Close the underside of a dog kennel's hinged roof with one sheet; 200 are needed a year. The timber frame above measures 1564 × 894 mm outside, with 50 mm wide members round its edge. Taking the frame's middle as datum and y to the rear, three hinge leaves, 60 mm wide, lie against the sheet at x = 0 and ±609 mm and reach back to y = 422.4 mm; their 4 mm screws are at 20 mm either side of those centres, at y = 410.4 mm. Two brackets for the roof's supports are screwed on under cross members at x = ±666.5 mm, y = −210 and −250 mm, and each passes on about 195 N. All these screws must bite in the frame. The sheet meets the dog's damp breath, holds up light insulation and lies on the front wall when the roof is shut.

Little load stays in this sheet, because the hinges and brackets are screwed through it into the frame. Thin 6 mm plywood is enough to hold the insulation and keep the dog from it, and it saves weight on a part that is lifted by hand. Sealing protects it from damp.

It measures 1524 × 854 mm, which is 20 mm inside the frame's outer faces all round. That sets its edge back from water dripping off the roof's rim. The rear edge, at y = 427 mm, still lies beyond the hinge leaves, so they seat flat.

Ten holes of 4.5 mm clear the 4 mm screws: six for the hinges and four for the brackets. The screws can then clamp the fittings and the sheet against the frame. The panel saw cuts the outline from one standard sheet, and a template places the holes.

The model, in OpenSCAD:

```openscad
// Ceiling.

$fn = 96;

LENGTH = 1500;
WIDTH = 800;
FALL = 2;  // the roof falls to the rear
TRIM_T = 4;
BOARD_T = 12.5;
COVER = 87;
GAP = 1;
LONG_BOARDS = 17;
THICK = 30;
SKIN_T = 9;
ROOF_L = 1570;
ROOF_W = 900;
ROOF_SHIFT = 8;  // its middle lies behind the body's
CEILING_T = 6;
CEILING_INSET = 20;
FELT_T = 2;
CLEAR = 4.5;
KNUCKLE_R = 4;
LEAF_HOLE = 18;
PAIR = [-20, 20];  // the two screws of each hinge leaf and bracket
BRACKET_Y = -230;
BRACKET_SCREW_OUT = 28;
BOTH = [-1, 1];
eps = 0.1;

function row(count, pitch) = [for (k = [0 : count - 1]) (k - (count - 1) / 2) * pitch];

FRAME_X = LENGTH / 2 - TRIM_T - BOARD_T;  // outer faces
FRAME_Y = WIDTH / 2 - TRIM_T - BOARD_T;
INNER_X = FRAME_X - THICK;
ROOM_X = INNER_X - SKIN_T;
OUTER_Y = FRAME_Y + BOARD_T;
REAR_RUN = row(LONG_BOARDS, COVER);
DECK_L = ROOF_L - 2 * (FELT_T + GAP);
DECK_W = ROOF_W - 2 * (FELT_T + GAP);
CEILING_X = DECK_L / 2 - CEILING_INSET;
CEILING_Y = DECK_W / 2 - CEILING_INSET;
STAY_X = ROOM_X - BRACKET_SCREW_OUT;
HINGES = [for (k = [1 : 7 : LONG_BOARDS - 1]) REAR_RUN[k]];  // the outer ones take the thrust of the roof's supports close to the end walls
PIN_Y = OUTER_Y + KNUCKLE_R;
// measured along the slope from the roof's middle
LEAF_Y = PIN_Y / cos(FALL) + KNUCKLE_R * tan(FALL) - ROOF_SHIFT + LEAF_HOLE;
LEAF_SCREWS = [for (x = HINGES, d = PAIR) x + d];
CEILING_SCREWS = concat(
    [for (s = BOTH, d = PAIR) [s * STAY_X, BRACKET_Y + d]],
    [for (x = LEAF_SCREWS) [x, LEAF_Y]]
);

length = 2 * CEILING_X;
width = 2 * CEILING_Y;
thickness = CEILING_T;
screws = CEILING_SCREWS;
d = CLEAR;

difference() {
    translate([-length / 2, -width / 2, 0])
        cube([length, width, thickness]);
    for (p = screws)
        translate([p[0], p[1], -eps])
            cylinder(d = d, h = thickness + 2 * eps);
}
```
